Job: carry the magnet ring that shows a servo joint's output angle. It rides on a tube that turns at up to 38 rpm. The fitter must be able to shift it along the tube until the ring is 0.3 mm from its sensor, then lock it, and find the same angle again after service.

Sizes in millimetres, z from the module's rear face, angles from +x on the tube:

- Tube: ground to 31.49 from z 9.8 to 18, with two flats 15.2 from the axis, at 0° and 270°, z 12.6 to 17.6.
- Magnet ring: 64.5 x 50 x 1.5, glued on, its read face at z 13.4 and looking to the front.
- Sensor board: a half ring, z 14.6 to 16.2, with an inner radius of 23.5. The other half is open, for tools.
- Behind: a bearing ends at z 9.8. In front: screw heads turn from z 18.

600 a year.

Locking on a smooth tube calls for set screws, and these for threads that survive being tightened more than once. So the hub is stainless 304 and not aluminium. It is turned, with bore and ring seat in one holding so that the ring runs true.

The 31.5 bore slides on the tube with 0.01 of play, over a length of 7. The ring sits on a 49.97 seat against a 1.5 disc, and the disc keeps 0.6 from the bearing behind. In front, a neck 44 across passes through the board with 1.5 of air.

Two M3 threads lie in the neck at z 15.1, over the tube's flats. Being a quarter turn apart, both can be reached from the board's open side. The flats bring the angle back, and are long enough for about 1 mm of travel either way. The 6 mm screws end 0.8 below the neck's surface.

The model, in FreeCAD:

```python
"""Output encoder hub."""

import math
import FreeCAD as App
import Part
from FreeCAD import Vector


def polar(radius, angle):
    return radius * math.cos(math.radians(angle)), radius * math.sin(math.radians(angle))


RING_GLUE = 0.03
EDGE = 0.3
M3 = 3
PILOT_Z = 21.5
TRACK_D = 64.5
TRACK_BORE = 50
TRACK_T = 1.5
OUTPUT_HUB_D, OUTPUT_HUB_TOP, HUB_DISC_T = 44, 17.4, 1.5
HUB_SEAT_D = 31.5
SET_SCREW_Z = 15.1
SET_SCREW_ANGLES = (270, 0)
BOARD_T = 1.6
SPACER_L = 5
SHIM_T = 0.3
SENSOR_H, SENSOR_GAP = 0.9, 0.3  # a sensor reads its warm ferrite ring from 0.4 away at most
BOARD_Z = PILOT_Z - SHIM_T - SPACER_L
OUTPUT_TRACK_TOP = BOARD_Z - BOARD_T - SENSOR_H - SENSOR_GAP
OUTPUT_TRACK_Z = OUTPUT_TRACK_TOP - TRACK_T
TRACK_SEAT_D = TRACK_BORE - RING_GLUE
OUTPUT_HUB_OUTSIDE = [
    (TRACK_D, OUTPUT_TRACK_Z - HUB_DISC_T, EDGE), (TRACK_D, OUTPUT_TRACK_Z),
    (TRACK_SEAT_D, OUTPUT_TRACK_Z), (TRACK_SEAT_D, OUTPUT_TRACK_TOP, EDGE),
    (OUTPUT_HUB_D, OUTPUT_TRACK_TOP), (OUTPUT_HUB_D, OUTPUT_HUB_TOP, EDGE)]
OUTPUT_HUB_INSIDE = [(HUB_SEAT_D, OUTPUT_TRACK_Z - HUB_DISC_T, 0.2), (HUB_SEAT_D, OUTPUT_HUB_TOP, EDGE)]


def half_section(outside, inside):
    """Both outlines as points (radius, 0, height), with their chamfers cut; the inner one runs back to the rear."""
    corners = outside + inside[::-1]
    points = [Vector(c[0] / 2, 0, c[1]) for c in corners]
    outline = []
    for k, (corner, point) in enumerate(zip(corners, points)):
        if len(corner) > 2:
            for n in (points[k - 1], points[(k + 1) % len(points)]):
                outline.append(point + (n - point).normalize() * corner[2])
        else:
            outline.append(point)
    return outline


def turned(outside, inside):
    """The outlines revolved about z."""
    outline = half_section(outside, inside)
    face = Part.Face(Part.makePolygon(outline + outline[:1]))
    return face.revolve(Vector(0, 0, 0), Vector(0, 0, 1), 360)


def radial_hole(angle, radius, z, diameter, depth):
    """A hole's cylinder, from the radius towards the axis."""
    return Part.makeCylinder(diameter / 2, depth, Vector(*polar(radius, angle), z), Vector(*polar(-1, angle), 0))


hub = turned(OUTPUT_HUB_OUTSIDE, OUTPUT_HUB_INSIDE)
for angle in SET_SCREW_ANGLES:
    hub = hub.cut(radial_hole(angle, OUTPUT_HUB_D / 2, SET_SCREW_Z, M3, OUTPUT_HUB_D / 4))

result = hub
Part.show(result)
```
